- Trips slot sensors at the ends of an upright axis's stroke.
- It travels with a tool table. Datum: the table's side face, at the line of its two M3 threads, which are 20 mm apart along the stroke.
- The sensors stand on the fixed body. Their 5 mm slots run along the stroke, centred 7 mm out from the datum face.
- The flag must reach at least 20 mm from the screw line toward the body. The sensors' mounting rail has its centre line 26 mm from the screw line.
- M3 spacer sleeves are available in 6 mm length.
- No load but its own inertia. Dry air.
- 100 a year.

A flat flag is enough if it stands off the table in line with the slots. On 6 mm sleeves, 1.21 mm sheet lies between 6 and 7.2 mm from the table. That leaves 1.5 mm to one side of the slot and 2.3 mm to the other, and no bend has to be held to size.

The shape is a T: a foot 30 x 10 mm with two 3.4 mm holes, and a vane 10 mm wide that reaches 22 mm from the screw line. It ends 4 mm short of the rail's centre line.

Steel blocks the light beam and stays straight if knocked. It is laser-cut, tumbled to take off the burr, and zinc-plated.

The model, in CadQuery:

```python
"""Z flag."""

import cadquery as cq

CLEARANCE = {3: 3.4, 4: 4.5, 5: 5.5, 6: 6.6, 8: 9}
WING_SIDE_SPAN = 20
FLAG_T = 1.21
FLAG_W = 10
FLAG_FOOT = 30
FLAG_CORNER = 2
Z_FLAG_DROP = 22


def pair(span):
    return (-span / 2, span / 2)


def make_z_flag():
    """It is flat, and stands off the table's side on two sleeves, in line with the sensors' slots.

    z = 0 is the face on the sleeves, 6 mm out from the table's side; y runs from the screw line toward the body.
    """
    tongue = cq.Workplane("XY").box(FLAG_W, Z_FLAG_DROP, FLAG_T, centered=(True, False, False))
    return (
        cq.Workplane("XY")
        .box(FLAG_FOOT, FLAG_W, FLAG_T, centered=(True, True, False))
        .edges("|Z")
        .fillet(FLAG_CORNER)
        .union(tongue)
        .faces(">Z")
        .workplane(origin=(0, 0, FLAG_T))
        .pushPoints([(x, 0) for x in pair(WING_SIDE_SPAN)])
        .hole(CLEARANCE[3])
    )


result = make_z_flag()
```
